What people see and touch on this table is the sheet on its upper face: cherry in look, and proof against hot cups, coffee and daily wiping for years of office use.

It is glued all over to a flat board. The finished panel is 900 mm long and 698.4 mm wide before edging. Strips are then glued to the two long edges and finish level with the sheet's surface, so the joint there must be tight. The two short ends get no strip: the sheet's own edge is exposed, and people hold the table there to move it. The board carries all loads, and a backing on its other side will be matched to your sheet so that the panel stays flat. 300 a year.

Real cherry veneer would need a lacquer that hot cups and wiping wear down. A high-pressure laminate with a printed cherry pattern has a hard, sealed surface from the start. As the board carries the loads, 0.8 mm is enough.

The sheet is pressed on over size and cut to 900 x 698.4 mm together with the board, so their edges agree without any fitting. The long edges stay square, because the strips are glued against them and any bevel would open a groove in the joint. The two short ends are different: hands meet them, and cut laminate is sharp. Their upper edges get a 0.4 mm bevel, half the sheet's thickness. There are no holes, so nothing breaks the surface where spills could get in.

The part in CadQuery (millimetres):

```python
"""Face sheet."""

import cadquery as cq

TOP_L = 900
TOP_W = 700
CORE_T = 30
LAMINATE = 0.8  # high-pressure laminate
ARRIS = 0.4  # bevel that takes the sharpness off the laminate's edges
TOP_T = CORE_T + 2 * LAMINATE
PANEL_W = TOP_W - 2 * LAMINATE  # between the edge strips

low = TOP_T - LAMINATE
high = TOP_T

result = (
    cq.Workplane("XY", origin=(0, 0, low))
    .box(TOP_L, PANEL_W, high - low, centered=(True, True, False))
    .faces(">Z")
    .edges("|Y")
    .chamfer(ARRIS)
)
```
